Antennas and a switch screw into the wall of a sealed tube from outside, where nobody can hold a nut.

- The tube has a 129 mm bore, a 2 mm wall and a 12.2 mm hole for each stud.
- Studs are M12 x 0.75 and end 58.5 mm from the tube's axis.
- The thread must stay in place and not turn when a stud is tightened or changed. Allow 3 N m.
- After these parts are in, a frame slides along the bore past them. Its notches are 21 mm wide round the tube, with floors 57.5 mm from the axis and 3.5 mm corners.
- Twenty are needed a year.

A thread that can't be held from inside must be fixed to the wall. I make a small plate whose back is milled to the bore's 64.5 mm radius, so that it beds fully and can be bonded. About 275 mm² is left round the hole. At 3 N m and a mean radius near 9 mm, the bond sees roughly 1.2 MPa.

The plate is 22 mm along the tube and 18 mm round it, which leaves 1.5 mm on each side in the frame's notch. It is 4.5 mm thick at the crown, so it ends 60 mm from the axis, 2.5 mm clear of the notch's floor. The stud reaches right through and engages six turns of the fine thread.

7075 gives those shallow threads more strength than a softer aluminium. The corners are rounded to 3 mm.

CAD program (CadQuery, mm):

```python
"""Saddle nut. x runs along the tube and z outward; z = 0 is the crown of the curved back, which lies against the bore, 64.5 mm from the tube's axis."""

import cadquery as cq

HULL_R = 66.5
HULL_WALL = 2
BORE_R = HULL_R - HULL_WALL  # bored from a thicker tube and honed through to H8
STUD_D = 12
SADDLE_NUT = (22, 18, 4.5)
NUT_CORNER = 3
size = SADDLE_NUT
d = STUD_D
holes = [0]

bore = (
    cq.Workplane("YZ", origin=(0, 0, -BORE_R))
    .circle(BORE_R)
    .extrude(size[0], both=True)
)

plate = (
    cq.Workplane("XY")
    .rect(*size[:2])
    .extrude(-size[2])
    .edges("|Z")
    .fillet(NUT_CORNER)
    .intersect(bore)
    .pushPoints([(x, 0) for x in holes])
    .hole(d)
)

result = plate
```
